The battery of a driverless truck slides out sideways for service. It rests on two parallel runners; design the runner.

- Battery: 100 kg, 650 mm long in the sliding direction and 184 mm wide, in a painted steel case. One person should be able to pull it.
- A lug 40 mm wide hangs 8 mm below the battery's middle. It must pass over the shelf, but catch the 10 mm high head of a stop screw on it.
- The shelf is 8 mm steel with M6 threads 130 and 390 mm each side of the middle, in two rows 156 mm apart.
- A loose door, 3 mm thick, stands on the shelf at each end, against a sill. The sills rise 10 mm above the shelf, and the battery must slide out over them; a notch in each lets the lug through. The sills' inner faces are 858 mm apart, and the runners must keep the doors from falling inward.
- Dry, 10 to 40 °C.
- 600 needed a year.

HDPE slides on painted steel without grease. With friction of about 0.15, the 981 N battery moves with some 150 N, which one person can pull. The pressure is only 981/(2 x 25 x 650) = 0.03 MPa, so a plain 25 x 12 mm flat bar will do, sawn to length and drilled.

The 12 mm height follows from the sills and the lug. It carries the battery 2 mm above the sills and leaves 4 mm between lug and shelf, while the 10 mm screw head still stops the lug.

The length is 848 mm. Between the two doors there are 858 - 6 = 852 mm, so the strip's ends hold both doors against their sills with 2 mm to spare at each end.

That is true at 20 °C only. HDPE grows by about 0.18 mm per metre and kelvin, so at 40 °C the strip wants 0.848 x 0.18 x 20 = 3.1 mm more. A closer fit of 851 mm would have 1 mm for that: it could jam the doors, with only the screws' seats in soft plastic to hold it back. The 848 mm leave 0.5 mm at each end at 40 °C, and the doors still can't fall inward. Between its screws the strip stays flat: 260 mm of a 12 mm bar, held at both ends, bow only when squeezed by 0.7%, and 20 K make 0.36%.

Four countersunk M6 screws hold it. Their seats lie 1 mm below the face, so the battery never touches steel heads.

CAD program (build123d, mm):

```python
"""Slide strip. The battery slides on two of these with 150 N; their ends keep the doors against the sills"""

import math
from build123d import *

HALF = 435
WALL_T = 6
INSIDE = HALF - WALL_T
DOOR_T = 3
STRIP_W = 25
STRIP_T = 12
STRIP_SCREWS_X = (-390, -130, 130, 390)
STRIP_SUNK = 1
STRIP_PLAY = 2  # at each end, as HDPE of this length grows by 3 from 20 to 40 degrees
CUT = Mode.SUBTRACT
CLEAR = {3: 3.4, 4: 4.5, 5: 5.5, 6: 6.6, 8: 9, 10: 11, 12: 13.5, 16: 17.5}  # ISO 273, medium


def tan(degrees):
    return math.tan(math.radians(degrees))


def blended(corners, closed=False):
    """Lines through corners (x, y), with an arc at each (x, y, radius)."""
    points, edges, ends = [Vector(c[:2]) for c in corners], [], []
    for k, (corner, p) in enumerate(zip(corners, points)):
        if len(corner) > 2 and corner[2]:
            u, v = (points[k - 1] - p).normalized(), (points[(k + 1) % len(points)] - p).normalized()
            reach = corner[2] / tan(u.get_angle(v) / 2)
            ends.append((p + u * reach, p + v * reach, -u))
        else:
            ends.append((p, p, None))
    for k, (start, end, heading) in enumerate(ends):
        if heading is not None:
            edges.append(Edge.make_tangent_arc(start, heading, end))
        following = ends[(k + 1) % len(ends)][0]
        if (closed or k + 1 < len(ends)) and (following - end).length > 1e-6:
            edges.append(Edge.make_line(end, following))
    return edges


def outline(corners, plane=Plane.XY):
    """A sketch inside corners (x, y) or (x, y, radius), facing along the plane's normal."""
    turning = sum(a[0] * b[1] - b[0] * a[1] for a, b in zip(corners, [*corners[1:], corners[0]]))
    return Face(Wire(blended(corners if turning > 0 else corners[::-1], closed=True))).moved(plane.location)


def rounded(width, height, radius, x=0, y=0, plane=Plane.XY):
    return outline([(x + i * width / 2, y + j * height / 2, radius) for i, j in ((-1, -1), (1, -1), (1, 1), (-1, 1))], plane)


def turned(corners, place=Location(), mode=Mode.ADD):
    """Revolves corners (radius, z) about the z of place."""
    revolve(outline(corners, Plane.XZ).moved(place), Axis.Z.located(place), mode=mode)


def countersunk(d, depth, spots, plane):
    """Holes down from the plane for ISO 10642 screws."""
    rim, bore = 1.12 * d, CLEAR[d] / 2
    for spot in spots:
        turned([(0, 1), (rim + 1, 1), (bore, bore - rim), (bore, -depth - 1), (0, -depth - 1)], plane.location * Pos(*spot), CUT)


def level(z):
    return Plane.XY.offset(z)


STRIP_L = 2 * (INSIDE - DOOR_T - STRIP_PLAY)

with BuildPart() as strip:
    extrude(rounded(STRIP_L, STRIP_W, 0), STRIP_T)
    for x in STRIP_SCREWS_X:
        countersunk(6, STRIP_T, [(x, 0)], level(STRIP_T - STRIP_SUNK))

result = strip.part
```
